This gear steers a drive wheel. It sits on a gearmotor and rolls round a fixed ring gear. Heights are from the shoulder of the gearmotor shaft, shaft pointing up.

- Ring gear: external teeth, 110, module 3, 20°, face from 15 to 40 mm. Centre distance 198 mm.
- Steering needs a 5:1 ratio.
- Shaft: 25 mm diameter, 27.5 mm long, 8 × 7 key 24 mm long, M10 thread in its end for a 30 mm washer, 2.5 mm thick, and a button-head screw, its head 5.5 mm high.
- A fixed plate passes overhead at 39 mm.
- For service the gearmotor is withdrawn downward with this gear on it, through an 80 mm hole.
- Torque up to 120 Nm, both ways, at about 25 rpm.
- Indoors, greased. 12 a year.

A 5:1 ratio to 110 teeth means 22 teeth, and with module 3 the pitch diameter is 66 mm. That gives the 198 mm centre distance, and the 72 mm tip circle still passes the 80 mm hole.

At 120 Nm the teeth carry 120/0.033 = 3.6 kN. The toothed length runs from 13 to 37 mm and overlaps the ring gear by 22 mm, so root bending is about 3,640/(22 × 3 × 0.33) = 167 MPa. I choose 42CrMo4, because these few teeth meet the ring's teeth five times as often. The blank is turned, the teeth are hobbed and the keyway is broached.

Below the teeth a 48 mm hub carries the bore down to the shoulder, so the key bears over its full length. On top, a 34 mm counterbore 9 mm deep swallows washer and screw head. The gear ends 2 mm under the plate.

The model, in build123d:

```python
"""Pinion. The shoulder of the gearmotor shaft lies at z = 313."""

import math
from functools import cache
from build123d import *

MODULE = 3
PINION_TEETH = 22
BACKLASH = 0.15
PINION_HUB, PINION_SINK = 48, 34
PINION_Z = (313, 326, 341, 350)
SHAFT_D = 25
KEY_W = 8
HUB_KEYWAY = 15.8
CUT = Mode.SUBTRACT


def polar(r, angle, x=0, y=0):
    return x + r * math.cos(math.radians(angle)), y + r * math.sin(math.radians(angle))


def block(x0, x1, y0, y1, z0, z1, mode=Mode.ADD):
    with Locations(((x0 + x1) / 2, (y0 + y1) / 2, (z0 + z1) / 2)):
        Box(abs(x1 - x0), abs(y1 - y0), abs(z1 - z0), mode=mode)


def rod(d, a, b, at=(0, 0), axis="Z", mode=Mode.ADD):
    """A cylinder from a to b along an axis; at: the other two coordinates."""
    mid = (a + b) / 2
    place, turn = {"Z": ((*at, mid), (0, 0, 0)), "Y": ((at[0], mid, at[1]), (90, 0, 0)), "X": ((mid, *at), (0, 90, 0))}[axis]
    with Locations(place):
        Cylinder(d / 2, abs(b - a), rotation=turn, mode=mode)


def lead_in(part, size, *rims):
    """Chamfers the round edges about z that are given as (diameter, z)."""
    round_edges = part.edges().filter_by(GeomType.CIRCLE)
    chamfer([e for e in round_edges for d, z in rims if abs(2 * e.radius - d) < 0.01 and abs(e.arc_center.Z - z) < 0.01], size)


def gear(count):
    """The outline of an involute spur gear, one tooth on the x axis."""
    pitch = MODULE * count / 2
    base, tip, root = pitch * math.cos(math.radians(20)), pitch + MODULE, pitch - 1.25 * MODULE
    involute = lambda r: math.tan(math.acos(base / r)) - math.acos(base / r)
    half = lambda r: math.degrees((math.pi * MODULE / 2 - BACKLASH) / (2 * pitch) + involute(pitch) - involute(max(r, base)))
    low = max(base, root + 0.3 * MODULE)
    foot = half(low) + math.degrees((0.27 + 2.4 / count) * MODULE / root)
    edges = []
    for k in range(count):
        at = lambda r, a: Vector(*polar(r, 360 * k / count + a))
        for s in (-1, 1):
            edges.append(Edge.make_three_point_arc(*(at(r, s * half(r)) for r in (low, pitch, tip))))
            edges.append(Edge.make_three_point_arc(at(low, s * half(low)), at(root + 0.12 * MODULE, s * (0.65 * half(low) + 0.35 * foot)), at(root, s * foot)))
        edges.append(Edge.make_line(at(tip, -half(tip)), at(tip, half(tip))))
        edges.append(Edge.make_line(at(root, foot), at(root, 360 / count - foot)))
    face = Face(Wire(edges))
    return face if face.normal_at().Z > 0 else -face


@cache
def make_pinion():
    hub, low, floor, top = PINION_Z
    with BuildPart() as p:
        extrude(gear(PINION_TEETH).moved(Pos(0, 0, low)), amount=top - low)
        rod(PINION_HUB, hub, low)
        rod(SHAFT_D, hub, top, mode=CUT)
        rod(PINION_SINK, floor, top, mode=CUT)
        lead_in(p, 0.5, (SHAFT_D, hub))
        block(0, HUB_KEYWAY, -KEY_W / 2, KEY_W / 2, hub, top, CUT)
    return p.part


result = make_pinion()
```
